Plugged into an optical meter, a 2.5 mm fibre ferrule must come to rest just short of the detector's glass window, and this small part stops it there and holds the detector. It goes from behind into a brass holder, 7.3 to 8.2 mm wide there, whose 5.8 mm bore is 3.25 mm long and ends at a shoulder in the ferrule's stopping plane; the detector's can is 4.7 mm wide and 2.7 mm high to its window, on a 5.4 mm base, and the window should lie 0.5 to 0.6 mm behind the ferrule. A user's push of up to 40 N may arrive through the ferrule, a 1.25 mm cleaning stick must reach the window, and 50,000 are needed a year.

A cup does both jobs: its floor stops the ferrule and its rim seats the can. It is turned from free-cutting brass and nickel-plated.

The floor is 0.4 mm thick. The can's base rests on the rim, 2.85 mm below the floor, so the window stays 0.15 mm clear of the brass and 0.55 mm from the ferrule. The 1.6 mm aperture passes the cleaning stick and still catches the ferrule's end.

The push tries to drive the cup back out of its bore, where only the fit holds it. At 5.82 mm it is 0.02 mm oversize, which presses with about 37 MPa. At a friction of 0.15 over 54 mm², that holds about 300 N. A 0.3 mm chamfer leads it in.

The floor is the weak spot. At 40 N I estimate 170 MPa round the aperture if the cup's wall holds the floor's edge rigidly, while half-hard brass yields near 300. A wall that gives raises the stress, so this is to be tested.

The part in CadQuery (millimetres):

```python
"""Ferrule stop."""

import cadquery as cq

LEAD_IN = 0.3
STOP_T = 0.4
APERTURE_D = 1.6
CAN_SEAT_D = 4.8
CAN_SEAT_L = 2.85
STOP_SEAT_D = 5.8
STOP_TIGHT = 0.02
STOP_D, STOP_L = STOP_SEAT_D + STOP_TIGHT, STOP_T + CAN_SEAT_L

result = (
    cq.Workplane("XY")
    .circle(STOP_D / 2)
    .extrude(STOP_L)
    .faces(">Z")
    .edges()
    .chamfer(LEAD_IN)
    .cut(cq.Workplane("XY").circle(CAN_SEAT_D / 2).extrude(CAN_SEAT_L))
    .cut(cq.Workplane("XY").circle(APERTURE_D / 2).extrude(STOP_L))
)
```
